Wires run through the hollow middle of each large robot joint and twist as it turns. They have to be tied down just outside the joint, at both ends, so that the twist stays between the ties. Design what they are tied to.

With the joint's axis as datum, two M3 threads are available at x = -21, y = ±36.4 mm, with their faces in one plane. The bundle is up to 13 mm thick, runs along the axis and should stay centred. The tie goes round it 12 mm beyond that plane. Allow for a pull of 15 N in any direction.

At half of the places a plastic bush, 45 mm across its flange, lies flush in the plane round the axis; your part should keep it from creeping out. Bare wires rub here, and nobody will come back to repaint. Quantity: 2,400 a year.

I use a flat strap between the two threads, with a tongue from its middle toward the axis that turns up into a finger. The cable tie goes round finger and bundle together.

The finger's inner face stands 6.5 mm from the axis, so a 13 mm bundle lies against it and stays centred. It is 16 mm high, which leaves 4 mm above the tie. At 6 mm wide and 1.21 thick it sees 15 x 11.4 / 1.46 mm³ = 117 MPa at the bend when pulled square to the bundle. A slanting pull has up to 20.5 mm of lever on the tongue's root and makes 15 x 20.5 / 1.46 = 211 MPa there. That is about where 304 starts to yield, so 15 N is the limit.

The strap is 8 mm wide with 3.4 mm holes, and crosses the bush's flange on its way, which holds the bush in.

One laser-cut blank and one bend make the whole part, with an inside radius equal to the sheet. Tumbling rounds the edges for the wires' sake, and stainless needs no coating afterwards.

The part in build123d (millimetres):

```python
"""Cable bracket large."""

from dataclasses import dataclass
from functools import cache
from math import cos, radians, sin
from build123d import *

CLEARANCE = {3: 3.4, 4: 4.5, 5: 5.5, 6: 6.6, 8: 9, 10: 11, 12: 13.5, 14: 15.5}
STANDOFF_ANGLES = (0, 120, 240)
BRACKET_T = 1.21
BRACKET_W = 8
BRACKET_FINGER = 16


@dataclass(frozen=True)
class Rear:
    """Board, encoder rings, tube carrier and cable bracket behind a motor."""
    name: str
    board_d: float
    board_hole: float
    bush_seat: float
    standoff_circle: float
    ring_d: float
    pole_pairs: int  # of a ring's master track; its nonius track has one fewer
    bundle_room: float


LARGE = Rear("large", board_d=98, board_hole=42, bush_seat=42, standoff_circle=84, ring_d=65, pole_pairs=64, bundle_room=6.5)


def polar(radius, angle):
    return radius * cos(radians(angle)), radius * sin(radians(angle))


def standoff_spots(rear):
    return tuple(polar(rear.standoff_circle / 2, angle) for angle in STANDOFF_ANGLES)


def bracket_foot(rear, reach):
    """A strap between two standoffs, with a tongue that runs toward the axis as far as x = reach."""
    x, y = standoff_spots(rear)[1]
    with BuildSketch(mode=Mode.PRIVATE) as foot:
        with Locations((x, 0)):
            SlotCenterToCenter(2 * y, BRACKET_W, rotation=90)
            Rectangle(reach - x, BRACKET_W - 2, align=(Align.MIN, Align.CENTER))
        with Locations((x, y), (x, -y)):
            Circle(CLEARANCE[3] / 2, mode=Mode.SUBTRACT)
    return foot.sketch


@cache
def make_cable_bracket(rear):
    """The harness is tied to its finger, which stands beside the axis."""
    bend = -rear.bundle_room - 2 * BRACKET_T
    with BuildPart() as bracket:
        extrude(bracket_foot(rear, bend), BRACKET_T)
        with BuildSketch(Plane.XZ):
            with Locations((bend, 2 * BRACKET_T)):
                Circle(2 * BRACKET_T)
                Circle(BRACKET_T, mode=Mode.SUBTRACT)
                Rectangle(2 * BRACKET_T, 2 * BRACKET_T, align=(Align.MIN, Align.MAX), mode=Mode.INTERSECT)
            with Locations((bend + BRACKET_T, 2 * BRACKET_T)):
                Rectangle(BRACKET_T, BRACKET_FINGER - 2 * BRACKET_T, align=Align.MIN)
        extrude(amount=BRACKET_W / 2 - 1, both=True)
    return bracket.part


result = make_cable_bracket(LARGE)
```
